- The see-through front of a robot's head. A light display behind it must show, and the parts around the display must not.
- Seat, and datum: a flat face on the head that leans back 7 degrees. The head's outline on it is an egg about 144 wide and 214 tall, mm.
- The outside continues the head's surface and rises to about 51 above the seat.
- A black mask lies behind it, 2.5 under that surface everywhere.
- It must come off without damage to the head when the display is serviced.
- Indoors, wiped daily with household cleaner, and touched by guests.
- 50 a year; tooling money is short.

It needs a clear, tough skin with a smooth double curve. Printing would leave it cloudy, and an injection mould costs too much for 50 a year. Polycarbonate sheet, 3 thick, is thermoformed over one simple tool and trimmed along a flat rim.

The seat plane makes this possible. From it the head narrows all the way to the front, so the part leaves the tool without undercut. The depth of 51 is about a third of the rim's smaller width, a moderate draw.

The finished wall is 2 nominal, which leaves 0.5 to the mask. The dome has about 1.4 times the area of the flat egg inside its rim, so the sheet ends at 3 / 1.4 = 2.1 on average; a 2.5 sheet would end at 1.8. It touches the tool at the front first and thins least there, and most toward the rim. How much it thins at both places must be tested on the first pieces.

Daily wiping scratches bare polycarbonate, and household cleaners with ammonia or alkali craze it. So the trimmed part is dipped in a clear hard coat rated for such cleaners, about 0.01 thick all over, the cut rim too. The coat follows the forming, which would crack it, and it takes only 0.01 of the 0.5 to the mask.

A smoked finish hides the mask's edges while the lit display shows through. The rim has no holes or tabs. It is taped to the seat, with 0.15 allowed for the tape, and can be prised off.

CAD program (CadQuery, mm):

```python
"""Visor. Drawn on its rim, as it is formed, without its hard coat of 0.01."""

import math
import cadquery as cq

LEFT = (1, 0, 0)
HEAD_ROWS = [(1525, 66, -94, 30, 2.1), (1562, 69, -95, 62, 2.1), (1605, 77, -93, 96, 2.1), (1648, 81, -90, 110, 2.1), (1700, 81, -90, 108, 2.1),
             (1749, 81, -92, 104, 2.1)]
VISOR_FOOT = (0, -54, 1526)
VISOR_LEAN = 7
VISOR_T = 2


def between(rows, z):
    """The row at height z, on curves through the given rows that never overshoot them."""
    rates = [[(v - u) / (b[0] - a[0]) for u, v in zip(a, b)] for a, b in zip(rows, rows[1:])]
    slopes = [rates[0], *([2 * p * q / (p + q) if p * q > 0 else 0 for p, q in zip(a, b)] for a, b in zip(rates, rates[1:])), rates[-1]]
    k = min(max(sum(r[0] <= z for r in rows) - 1, 0), len(rows) - 2)
    h = rows[k + 1][0] - rows[k][0]
    t = (z - rows[k][0]) / h
    return [(1 + 2 * t) * (1 - t) ** 2 * a + t * (1 - t) ** 2 * h * p + t * t * (3 - 2 * t) * b + t * t * (t - 1) * h * q
            for a, b, p, q in zip(rows[k], rows[k + 1], slopes[k], slopes[k + 1])]


def divide(steps, count):
    """The inner ends of count equal parts of a run of steps, each as a step's index and the share of that step."""
    run = [0]
    for step in steps:
        run.append(run[-1] + step)
    spots = []
    for k in range(1, count):
        s = run[-1] * k / count
        i = sum(r <= s for r in run) - 1
        spots.append((i, (s - run[i]) / steps[i]))
    return spots


def section(z, half, y0, y1, n, closed):
    """A superellipse at height z; in a round end, closed runs from 0 to 1 toward the tip."""
    wide, edges = half * (1 - closed ** n) ** (1 / n), []
    across = [wide * math.cos(k * math.pi / 240) for k in range(241)]
    deep = [(y1 - y0) / 2 * math.sqrt(max(max(1 - abs(x / half) ** n, 0) ** (2 / n) - closed ** 2, 0)) for x in across]
    for way in (1, -1):
        fine = [cq.Vector(x, (y0 + y1) / 2 + way * d * (0 < k < 240), z) for k, (x, d) in enumerate(zip(across, deep))]
        steps = [(b - a).Length for a, b in zip(fine, fine[1:])]
        points = [fine[0], *(fine[i] + (fine[i + 1] - fine[i]) * t for i, t in divide(steps, 12)), fine[-1]]
        step = min(sum(steps) / 12, 1.5 * deep[120])
        tangents = [cq.Vector(0, way * step, 0), cq.Vector(0, -way * step, 0)]
        edges.append(cq.Edge.makeSpline(points, tangents=tangents, parameters=list(range(13)), scale=False))
    return cq.Wire.assembleEdges(edges)


def body(rows, wall=0.0, bottom=0, top=0, count=22):
    """A smooth solid through rows. bottom and top close that end over so many mm, round about X. With wall: the room inside, which runs past an open end."""
    z0, z1 = rows[0][0], rows[-1][0]
    lo = z0 + bottom - 0.99 * (bottom - wall) if bottom else z0 - bool(wall)
    hi = z1 - top + 0.99 * (top - wall) if top else z1 + bool(wall)

    def row(z):
        here, below, above = (between(rows, z + d) for d in (0, -3, 3))
        sizes = [here[i] + way * wall * math.hypot(1, (above[i] - below[i]) / 6) for i, way in ((1, -1), (2, 1), (3, -1))]
        closed = max((z0 + bottom - z) / (bottom - wall) if bottom else 0, (z - z1 + top) / (top - wall) if top else 0, 0)
        return z, *sizes, here[4], closed

    fine = [row(lo + (hi - lo) * (1 - math.cos(k * math.pi / 160)) / 2) for k in range(161)]
    outline = [(r[0], r[1] * (1 - r[5] ** r[4]) ** (1 / r[4]), (r[3] - r[2]) / 2 * math.sqrt(1 - r[5] ** 2)) for r in fine]
    steps = [math.dist(a, b) for a, b in zip(outline, outline[1:])]
    heights = [lo, *(fine[i][0] + (fine[i + 1][0] - fine[i][0]) * t for i, t in divide(steps, count - 1)), hi]
    return cq.Solid.makeLoft([section(*row(z)) for z in heights])


VISOR = cq.Plane(
    origin=VISOR_FOOT,
    xDir=LEFT,
    normal=(0, -math.cos(math.radians(VISOR_LEAN)), math.sin(math.radians(VISOR_LEAN))),
)


def head_skin(wall=0):
    """The head, or the room inside its wall, seen from the visor's rim."""
    skin = body(HEAD_ROWS, wall, 80, 101, count=18)
    return cq.Workplane(obj=skin.moved(cq.Location(VISOR).inverse))


result = (
    head_skin()
    .cut(head_skin(VISOR_T))
    .intersect(cq.Workplane("XY").box(800, 800, 200, centered=(True, True, False)))
)
```
